On each side of a delivery robot, a rocker carries a drive wheel and a caster. This part holds the rocker's pin on the base plate. Datum: the plate's top face, straight under the pin; x forward, y across, in mm.

- Pin: 12 diameter, 45 long, lying across, 36 above the plate.
- Rocker: 26 wide over its bearing flanges, underside 20.5 above the plate. It tips 4 degrees nose up and 7 down.
- Plate: M6 screws come up at (9, 8) and (−9, −8), 5 mm dowels at (9, −8) and (−9, 8).
- Worst load: with the loaded robot on one tyre, the pin is lifted with 2.5 kN and twisted by 36 Nm about x.
- A caster arm on the rocker begins 21 ahead of the pin.
- 1,200 a year, indoors, on mopped floors.

The pin needs support on both sides of the rocker, so the block is a clevis, 32 × 46 × 48 mm. It is milled from 6061-T6: a casting would still need its bores and faces machined, and 1,200 a year would hardly repay the tool.

The slot is 26.3 mm wide, which leaves the rocker 0.3 mm of side play. That makes each cheek 9.85 mm thick. The worse cheek takes half the lift plus the twist, 1,250 + 36,000/36 = 2,250 N. The thinnest metal is the 6 mm above the bore, where two planes of 6 × 9.85 mm see 19 MPa in shear.

Both cheeks are reamed in one pass so that the bores line up, 0.03 mm under the pin's size so that it stays put. The floor is 17 mm thick: long threads for the M6 screws, and still 3.5 mm clear of the level rocker. The dowel holes are tight as well.

CAD program (OpenSCAD, mm):

```openscad
// Pivot block. The rocker's clevis; both cheeks are reamed in one pass.

$fn = 96;
eps = 0.01;

BOTTOM_Z = 68;
BOTTOM_T = 6;
BOTTOM_TOP = BOTTOM_Z + BOTTOM_T;
ROCKER_W = 22;
PIVOT_Z = 110;
PIN_D = 12;
PIN_PRESS = 0.03;
SLEEVE_FLANGE = [20, 2];
BLOCK = [32, 46, 48];
BLOCK_FLOOR = 17;
BLOCK_GAP = ROCKER_W + 2 * SLEEVE_FLANGE[1] + 0.3;
BLOCK_SCREWS = [[9, 8], [-9, -8]];
BLOCK_DOWELS = [[9, -8], [-9, 8]];
DOWEL_D = 5;

module on_box(size) {
    translate([-size[0] / 2, -size[1] / 2, 0])
        cube(size);
}

module floor_holes(places, r) {
    for (p = places)
        translate([p[0], p[1], -eps])
            cylinder(r = r, h = BLOCK_FLOOR + 2 * eps);
}

// Through hole down from z = 0, with a 90 degree countersink
module countersunk_hole(r, sink_r, depth) {
    translate([0, 0, -depth - eps])
        cylinder(r = r, h = depth + 2 * eps);
    translate([0, 0, -sink_r])
        cylinder(r1 = 0, r2 = sink_r + eps, h = sink_r + eps);
}

difference() {
    on_box(BLOCK);
    translate([0, 0, BLOCK_FLOOR])
        on_box([BLOCK[0] + 2 * eps, BLOCK_GAP, BLOCK[2]]);
    translate([0, BLOCK[1] / 2, PIVOT_Z - BOTTOM_TOP])
        rotate([-90, 0, 0])
            countersunk_hole((PIN_D - PIN_PRESS) / 2, PIN_D / 2 + 0.5, BLOCK[1]);
    floor_holes(BLOCK_SCREWS, 3);
    floor_holes(BLOCK_DOWELS, (DOWEL_D - PIN_PRESS) / 2);
}
```
